A press tool taps holes through a gear train driven by the ram; this cover closes the gear case, 94 mm wide at the drive and 73 mm beyond it, and holds the upper bearings of six shafts in line with the lower ones. From the drive axis, the 55 x 13 mm drive bearing is at (0, 0), 16 x 5 mm idler bearings are at (53.05, 2.78), (83.39, -4.72) and (114.19, 0.56), and 24 x 5 mm spindle bearings are at (144, 13.5) and (134.75, -16.75), all rising from the joint face. The return stroke lifts the drive bearing with up to 2.3 kN, a 26 mm screw collar sinks in from above, 12 mm spindle stems rise from below, other tooling comes down to 17.5 mm above the joint, and the 12 covers a year come off yearly for new bearings.

Six bearing pairs must stay in line although the cover comes off every year. Twelve a year repay no casting die, so it is milled from 6061-T6, with all seats and dowel holes bored in one set-up. Its 6.03 mm holes slip over eight 6 mm dowels, and eight M8 screws hold it. It is anodised with the fits masked, so that the coat does not change them.

At 16 mm thick it takes the 13 mm bearing and keeps a 2.8 mm ledge behind the outer ring. With the load 2.25 mm from the ledge's root, bending is 6 x 2,300/(π x 55) x 2.25/2.8² = 23 MPa, which is low for this alloy.

Seats are 0.2 mm deeper than the bearings, so the cover closes on the case and not on the rings; a shim fills the gap at the drive. A further 0.5 mm of relief clears the turning inner rings. The collar sinks into a 28 mm hole and the stems into 13 mm holes, while the idler seats stay closed on top.

The part in build123d (millimetres):

```python
"""Gear cover. The drive axis stands at (-120, 11), and z = 0 is the joint face."""

import math
from types import SimpleNamespace as Table
from build123d import *

UP = (Align.CENTER, Align.CENTER, Align.MIN)


def polar(radius, angle, at=(0, 0)):
    return at[0] + radius * math.cos(math.radians(angle)), at[1] + radius * math.sin(math.radians(angle))


def heading(a, b):
    return math.degrees(math.atan2(b[1] - a[1], b[0] - a[0]))


def apex(a, b, from_a, from_b):
    """The point to the right of a-b that lies so far from each."""
    base = math.dist(a, b)
    return polar(from_a, heading(a, b) - math.degrees(math.acos((base ** 2 + from_a ** 2 - from_b ** 2) / 2 / base / from_a)), a)


def across(offset, *xs):
    """Places on both sides of the tapping unit's centre line."""
    return [(x, UNIT_Y + side * offset) for x in xs for side in (-1, 1)]


def mirrored(*half):
    """An outline about the tapping unit's centre line, from (x, half width, corner radius if any)."""
    return [(x, UNIT_Y - w, *r) for x, w, *r in half] + [(x, UNIT_Y + w, *r) for x, w, *r in reversed(half)]


def station(number, offset=(0, 0)):
    return PILOT_X + offset[0], FIRST_Y - number * FEED + offset[1]


CLEARANCE = {3: 3.4, 4: 4.5, 5: 5.5, 8: 9, 12: 13.5}
COUNTERBORE = {4: 8, 5: 9.5, 8: 14, 12: 20}
SINK = 8.5  # M8 heads lie this deep
UNIT_DOWEL_D = 6
EDGE = 0.8
DEBURR = 0.25
REAM_OVER = 0.03
SEAT_OVER = 0.01
FEED, FIRST_Y, PILOT_X = 16.75, 125, 24
SMALL = (-9.25, 3.25)  # the M3 hole of the terminal, from its M8 hole
UNIT_Y = 11
STRIPPER_GAP = 74
DRIVE = (-120, UNIT_Y)
COVER_T = 16
COVER_WEB = 8
DRIVE_W = 94
FOOT_W = 100
CASE_CORNER = 2.5
HEAD_R = 4
HEAD_W = STRIPPER_GAP - 1
CASE_X0, NECK_X, HEAD_X0, HEAD_X1 = DRIVE[0] - DRIVE_W / 2, DRIVE[0] + DRIVE_W / 2, -67.5, 54
HEAD_BLOCK = mirrored((HEAD_X0, HEAD_W / 2, HEAD_R), (HEAD_X1, HEAD_W / 2, HEAD_R))


def drive_block(width):
    """Half of the drive housing's outline, its corners cut at 45 degrees."""
    flat = DRIVE_W / 2 - CASE_CORNER
    return [(CASE_X0, flat), (CASE_X0 + width / 2 - flat, width / 2), (NECK_X - width / 2 + flat, width / 2), (NECK_X, flat)]


NECK = [(*drive_block(HEAD_W)[2], 10), (HEAD_X1, HEAD_W / 2, HEAD_R)]
DRIVE_BLOCK = mirrored(*drive_block(DRIVE_W))
CASE_OUTLINE, FOOT_OUTLINE = (mirrored(*drive_block(w)[:3], *NECK) for w in (DRIVE_W, FOOT_W))
COVER_SCREWS = across(36.5, -156.5, -83.5) + across(28, -59, 45.5)
COVER_DOWELS = across(38.5, -143, -97) + across(28, -44, -10.5)
SPINDLE_HOLE_D, COLLAR_HOLE_D = 13, 28
GEAR_M = 1.25
MAIN_TEETH = 60
IDLER_TEETH = 25
NUT_BEARING = Table(bore=30, outer=55, width=13, ring=38, shoulder=37, relief=46)  # 6006
IDLER_BEARING = Table(bore=8, outer=16, width=5, ring=10.6, shoulder=10.4, relief=13)  # 688
PINION_BEARING = Table(bore=15, outer=24, width=5, ring=17.9, shoulder=17.5, relief=21)  # 6802
RING_ROOM, END_PLAY, SEAT_CHAMFER = 0.7, 0.2, 0.5  # over the drive nut's bearing, a shim chosen at assembly takes up the end play
TAPS = [Table(at=station(6), d=8, pitch=1, length=70, thread=12, shank=6.2, square=5, square_l=8, proud=12, teeth=27),
        Table(at=station(8, SMALL), d=3, pitch=0.5, length=46, thread=9, shank=4, square=3.2, square_l=6, proud=11, teeth=18)]
SPINDLES = [tap.at for tap in TAPS]
FIRST_IDLER = polar(GEAR_M * (MAIN_TEETH + IDLER_TEETH) / 2, 3, DRIVE)
LAST_IDLER = apex(*SPINDLES, *[GEAR_M * (IDLER_TEETH + tap.teeth) / 2 for tap in TAPS])
IDLERS = [FIRST_IDLER, apex(FIRST_IDLER, LAST_IDLER, *[GEAR_M * IDLER_TEETH] * 2), LAST_IDLER]
SHAFTS = [([DRIVE], NUT_BEARING, 80), (IDLERS, IDLER_BEARING, 36),  # with the cavity's diameter
          (SPINDLES[:1], PINION_BEARING, 38), (SPINDLES[1:], PINION_BEARING, 32)]


def outline(points, radius=0, grow=0):
    """A polygon, grown all round; a third number at a corner is its own radius."""
    with BuildSketch(mode=Mode.PRIVATE) as sketch:
        Polygon(*[p[:2] for p in points], align=None)
        if grow:
            offset(amount=grow, kind=Kind.INTERSECTION)
        if radius:
            fillet(sketch.vertices(), radius)
        for x, y, r in (p for p in points if len(p) == 3):
            fillet(sketch.vertices().sort_by_distance((x, y, 0))[0], r)
    return sketch.sketch


def pad(sketch, z0, z1, mode=Mode.ADD):
    extrude(sketch.moved(Pos(0, 0, z0)), z1 - z0, dir=(0, 0, 1), mode=mode)


def break_edges(side=-1):
    """Of all that has been cut so far into the top, or, with 0, into the underside."""
    chamfer([edge for face in faces().group_by(Axis.Z)[side] for wire in face.inner_wires() for edge in wire.edges()], DEBURR)


def holes(places, d, z0, z1):
    with Locations(*[(x, y, min(z0, z1)) for x, y in places]):
        Cylinder(d / 2, abs(z1 - z0), align=UP, mode=Mode.SUBTRACT)


def counterbores(places, size, z0, z1, depth=SINK):
    """For screws that enter at z0."""
    holes(places, CLEARANCE[size], z0, z1)
    holes(places, COUNTERBORE[size], z0, z0 + math.copysign(depth, z1 - z0))


with BuildPart() as cover:
    pad(outline(CASE_OUTLINE), 0, COVER_WEB)
    pad(outline(DRIVE_BLOCK), COVER_WEB, COVER_T)
    pad(outline(HEAD_BLOCK), COVER_WEB, COVER_T)
    chamfer(cover.edges().group_by(Axis.Z)[-1], EDGE)
    for places, bearing, _ in SHAFTS:
        holes(places, bearing.outer + SEAT_OVER, 0, bearing.width + END_PLAY)
        holes(places, bearing.relief, 0, bearing.width + RING_ROOM)
    chamfer([seat.edge() for seat in cover.faces().sort_by(Axis.Z)[0].inner_wires()], SEAT_CHAMFER)
    holes([DRIVE], COLLAR_HOLE_D, 0, COVER_T)
    holes(SPINDLES, SPINDLE_HOLE_D, 0, COVER_T)
    counterbores(COVER_SCREWS, 8, COVER_T, 0)
    holes(COVER_DOWELS, UNIT_DOWEL_D + REAM_OVER, 0, COVER_T)
    break_edges()

result = cover.part
```
